- Covers the top, sides and underside of a pipetting head, between its back plate and its front bezel.
- Datum: head's centre line, bottom edge, back plate's front face.
- Back plate: 185.4 mm wide, 12 mm thick, from height 1.5 to 197.7; M3 threads in its lower edge at x = ±64 and ±80, 6 mm behind the front face.
- Bezel: 190 x 200 mm, top corners 15 mm radius, lower ones 4.5; rear face 79 mm in front of the datum. From height 8 up, a lip 2.3 mm inside its outline stands 2 mm farther back.
- Pump block: 112 mm wide, central, hangs down through the underside and is in place before the cover goes on from the front.
- Arms: two, 10 mm wide, at x = ±68, run back from the back plate's rear face; their lower edges are at height 2.
- Column: 22 mm behind the datum, with screw heads that stand out 1.65 mm; the head slides past it.
- Wiped with 70 % ethanol; no load.
- 150 a year.

The cover has to pass over a block that already hangs below the head. So it is a wrap of 1.5 mm steel, open at front and back, with a 114 mm gap along the whole underside. That leaves 1 mm on each side of the block.

Its outside follows the bezel, 190 x 200 mm. The floor flanges are bent first, then the 15 mm top corners are rolled. Inside there is 0.8 mm to the back plate at the sides and top, to take up bending error and paint.

It is 97.7 mm deep. At the front it ends 0.3 mm short of the bezel's rear face, and the lip reaches 1.7 mm into it, 0.8 mm inside the sheet. At the rear it reaches 7 mm past the back plate, hides its edge, and still clears the column by 3 mm, its screw heads by 1.35 mm and the arms above the flanges by 0.5 mm.

Each flange has two 3.4 mm holes, 13 mm from the rear edge, so all screws go in from below, out of sight. Powder coat stands the wiping.

The part in FreeCAD (millimetres):

```python
"""Head cover.

x runs from the centre line, y up from the bottom edge, and z forward from the
cover's rear edge, which is 19 mm behind the back plate's front face.
HEAD_SEAM, HEAD_BACK, BACK_Y and the second values of HOOD_BOLTS count backward
from a plane 40 mm in front of that face.
"""

import math

import FreeCAD as App
import Part
from FreeCAD import Vector

CLEAR = {2.5: 2.9, 3: 3.4, 4: 4.5, 5: 5.5}
SHEET = 1.5
SEAM = 0.3
HEAD_W = 190
HEAD_H = 200
HEAD_R = 15
HEAD_LOW_R = 4.5
HEAD_SEAM = -39
HEAD_BACK = 59
BACK_Y = 40
BACK_T = 12
HOOD_BOLTS = [(x, BACK_Y + BACK_T / 2) for x in (-80, -64, 64, 80)]
BLOCK = (112, 76)
HOOD_GAP = BLOCK[0] + 2


def head_outline(inset=0):
    """The head seen from the front, set in from its outside."""
    x = HEAD_W / 2 - inset
    low, high = inset, HEAD_H - inset
    r = HEAD_R - inset
    low_r = HEAD_LOW_R - inset

    def corner(cx, cy, radius, start):
        points = [
            Vector(cx + radius * math.cos(math.radians(a)), cy + radius * math.sin(math.radians(a)), 0)
            for a in (start, start + 45, start + 90)
        ]
        return Part.Arc(*points).toShape()

    arcs = [
        corner(x - low_r, low + low_r, low_r, 270),
        corner(x - r, high - r, r, 0),
        corner(-x + r, high - r, r, 90),
        corner(-x + low_r, low + low_r, low_r, 180),
    ]
    edges = []
    for k, arc in enumerate(arcs):
        following = arcs[(k + 1) % len(arcs)]
        start = arc.valueAt(arc.LastParameter)
        end = following.valueAt(following.FirstParameter)
        edges += [arc, Part.LineSegment(start, end).toShape()]
    return Part.Face(Part.Wire(edges))


depth = HEAD_BACK - HEAD_SEAM - SEAM
cover = head_outline().extrude(Vector(0, 0, depth))
cover = cover.cut(head_outline(SHEET).extrude(Vector(0, 0, depth)))
cover = cover.cut(Part.makeBox(HOOD_GAP, 4 * SHEET, depth, Vector(-HOOD_GAP / 2, -2 * SHEET, 0)))

for x, y in HOOD_BOLTS:
    cover = cover.cut(Part.makeCylinder(CLEAR[3] / 2, SHEET, Vector(x, 0, HEAD_BACK - y), Vector(0, 1, 0)))

result = cover
Part.show(result)
```
